One end of a mobile robot's electronics bay has an opening 800 mm wide and 307 mm high. Its removable door, 100 a year, also carries the cooling fan and an aerial. Jambs behind both side edges reach 25 mm into the opening, flush with the back of the surrounding 1.5 mm sheet; their M5 nuts lie 12 mm in from the edge, 28.5, 144.5 and 260.5 mm above the bottom. The jambs are welded, so the nuts may stand 1 mm off. Seen from outside, the fan is centred 220 mm left of the middle and 188.5 mm up: 120 mm square, with M4 screws on a 105 mm square and a filter outside. The aerial's M16 stud sits 250 mm to the right, 218.5 mm up. Fingers must stay out of the fan.

To lie flush, the door is 1.5 mm sheet like the wall around it: DC01, laser-cut and folded. It measures 797 x 304 mm, which leaves 1.5 mm all round.

A flat sheet of this size would drum with a fan on it. The top and bottom edges therefore fold back by 25 mm. These flanges are 742 mm long and stop 4 mm short of the jambs, with relief cuts at their ends.

Six 8 mm holes take the M5 screws, so the door can be set true by 1.5 mm each way. Each screw needs a thick 15 mm washer, as its own 9.5 mm head doesn't cover a hole that sits 1.5 mm off centre.

Air enters through eleven slots, 88 x 6 mm, 10 mm apart. They add up to about 57 cm², and the filter in front keeps fingertips off them. Four 4.5 mm holes on the 105 mm square clamp filter and fan with the same screws, and a 16.5 mm hole takes the aerial.

CAD program (CadQuery, mm):

```python
"""Fan door, seen from outside: the origin is its middle, +X is right and +Y up. Heights among the constants are above the floor; the opening's bottom is at 501.5."""

import cadquery as cq

COVER_T = 1.5
BODY_Z = 500
BODY_TOP = 810
DOOR_Y, DOOR_GAP, DOOR_FLANGE = 400, 1.5, 25  # half width of the opening, gap all round, depth of the flanges
STUD_HOLE = 16.5
FLOAT_HOLE = 8
JAMB_W = 50
JAMB_SCREW = 12
DOOR_SCREW_Z = (530, 646, 762)
FAN_AT = (-220, 690)
FAN_SCREWS = 105
AERIAL_AT = (250, 720)
CLEAR = {3: 3.4, 4: 4.5, 5: 5.5, 6: 6.6, 8: 9, 12: 13.5}  # ISO 273 clearance holes
SIDES = (1, -1)  # right (+X), left


def folded(length, width, height, t, r):
    """Channel of bent sheet, open below, its top at z = t; r is the inside radius."""
    base = cq.Workplane("XY", origin=(0, 0, t - height))
    outside = (
        base.box(length, width, height, centered=(True, True, False))
        .edges("|X and >Z")
        .fillet(r + t)
    )
    inside = (
        base.box(length, width - 2 * t, height - t, centered=(True, True, False))
        .edges("|X and >Z")
        .fillet(r)
    )
    return outside.cut(inside)


def grid(x, y):
    return [(a * x / 2, b * y / 2) for a in (-1, 1) for b in (-1, 1)]


WALL_Z, WALL_H = BODY_Z + COVER_T, BODY_TOP - BODY_Z - 2 * COVER_T
DOOR_Z = WALL_Z + WALL_H / 2


def on_door(at, *offsets):
    """Points on a door, from a place (across, height above the floor)."""
    return [(at[0] + a, at[1] - DOOR_Z + b) for a, b in offsets or [(0, 0)]]


def door_blank():
    """A sheet whose back is z = 0, with its long edges folded in between the jambs."""
    high, between = WALL_H / 2 - DOOR_GAP, DOOR_Y - JAMB_W / 2 - 4
    sheet = (
        cq.Workplane("XY")
        .box(2 * (DOOR_Y - DOOR_GAP), 2 * high, COVER_T, centered=(True, True, False))
        .edges("|Z")
        .fillet(2)
        .faces(">Z")
        .workplane(origin=(0, 0, COVER_T))
        .pushPoints([(0, high), (0, -high)])
        .rect(2 * between + 4, 10)  # relief of the flanges
        .cutThruAll()
        .pushPoints([(s * (DOOR_Y - JAMB_SCREW), z - DOOR_Z) for s in SIDES for z in DOOR_SCREW_Z])
        .circle(FLOAT_HOLE / 2)
        .cutThruAll()
    )
    return sheet.union(folded(2 * between, 2 * high, DOOR_FLANGE + COVER_T, COVER_T, 2))


def make_fan_door():
    return (
        door_blank()
        .faces(">Z")
        .workplane(origin=(0, 0, COVER_T))
        .pushPoints(on_door(FAN_AT, *grid(FAN_SCREWS, FAN_SCREWS)))
        .circle(CLEAR[4] / 2)
        .cutThruAll()
        .pushPoints(on_door(FAN_AT, *[(0, 10 * i) for i in range(-5, 6)]))
        .slot2D(88, 6)
        .cutThruAll()
        .pushPoints(on_door(AERIAL_AT))
        .circle(STUD_HOLE / 2)
        .cutThruAll()
    )


result = make_fan_door()
```
